Where a tank bar of a spraying drone meets a landing leg, this part joins the two. Leg and bar are both tubes of 20 mm outside and 17 mm inside; their axes cross at 71.4°, and the bar is cut off square, 24 mm from the leg's axis. An M5 bolt comes through the leg, square to it and in the plane of both tubes, and its tip reaches 19.5 mm past the leg's axis. Up to 130 N hangs on the joint in a hard landing. The bar must come off the leg again for repairs. At four a drone, that makes 1,200 a year.

The part needs a spigot for the bar, a seat for the leg and a thread. Spigot and head are round, so it is turned from 6061; then a hole saw cuts the saddle in a jig, and the thread is made square to it.

The spigot is 16.9 mm across and 22 mm long, for a bonded fit in the 17 mm bore. The bolt at the leg stays the only joint to undo.

The saddle has the leg's 20 mm diameter and lies at the leg's angle. Its cheeks reach to 4 mm from the leg's axis, so they hug the leg and keep the bar from turning about the bolt.

The bolt runs at 18.6° to the bar, so its hole drifts sideways. At its end it reaches 9.3 mm from the bar's axis, more than the spigot's radius. The head is therefore 24 mm across, which leaves 2.7 mm of wall at its side. The corner where the head meets the spigot limits the depth. The thread ends 20.5 mm from the leg's axis and its core hole at 22.9 mm; that leaves 1.3 mm of metal beyond the drill's point, and 1 mm of thread beyond the bolt's tip. If both went 1.5 mm deeper, the hole's flat end would leave only 1 mm at that corner, and the point of a common 4.2 mm drill, 1.3 mm long, would just break out there. The bolt gets 9.5 mm of thread.

The model, in build123d:

```python
"""Bar plug. Bonded into a tank bar; its saddle sits on the leg, whose centre line passes through the origin."""

import math
from build123d import *

PITCH = {3: 0.5, 4: 0.7, 5: 0.8, 6: 1}
LEG_SPLAY = 18.6
LEG_D = 20
LEG_WALL = 1.5
PLUG_D = 24
PLUG_HEAD = 24
PLUG_SPIGOT = 22


def sin(a):
    return math.sin(math.radians(a))


def cos(a):
    return math.cos(math.radians(a))


def spun(points, axis=Axis.Z):
    """A half section and the axis to revolve it about: (radius, z) about Z, or (x, radius) about X."""
    with BuildSketch(Plane.XZ if axis == Axis.Z else Plane.XY) as half:
        Polygon(*points, align=None)
    return half.sketch, axis


def rod(start, way, d, length):
    """A cylinder from a point along a direction: the tool of a hole."""
    return Solid.make_cylinder(d / 2, length, Plane(start, z_dir=way))


def tapped(start, way, d, depth):
    """A blind tapped hole, with its core hole three pitches deeper."""
    return rod(start, way, d, depth) + rod(start, way, d - PITCH[d], depth + 3 * PITCH[d])


PLUG_TIP = 4
PLUG_OUTSIDE = [(PLUG_D / 2, -PLUG_TIP), (PLUG_D / 2, 1 - PLUG_HEAD), (PLUG_D / 2 - 1, -PLUG_HEAD), (LEG_D / 2 - LEG_WALL - 0.05, -PLUG_HEAD),
                (LEG_D / 2 - LEG_WALL - 0.05, 1 - PLUG_HEAD - PLUG_SPIGOT), (LEG_D / 2 - LEG_WALL - 1.05, -PLUG_HEAD - PLUG_SPIGOT)]
PLUG_LEG, PLUG_BOLT = Vector(cos(LEG_SPLAY), 0, -sin(LEG_SPLAY)), Vector(-sin(LEG_SPLAY), 0, -cos(LEG_SPLAY))

with BuildPart() as plug:
    revolve(*spun([(0, -PLUG_TIP), *PLUG_OUTSIDE, (0, -PLUG_HEAD - PLUG_SPIGOT)]))
    add([rod(PLUG_LEG * -30, PLUG_LEG, LEG_D, 60), tapped((0, 0, 0), PLUG_BOLT, 5, 20.5)], mode=Mode.SUBTRACT)  # 1.5 deeper, the drill's point would break out beside the spigot

result = plug.part
```
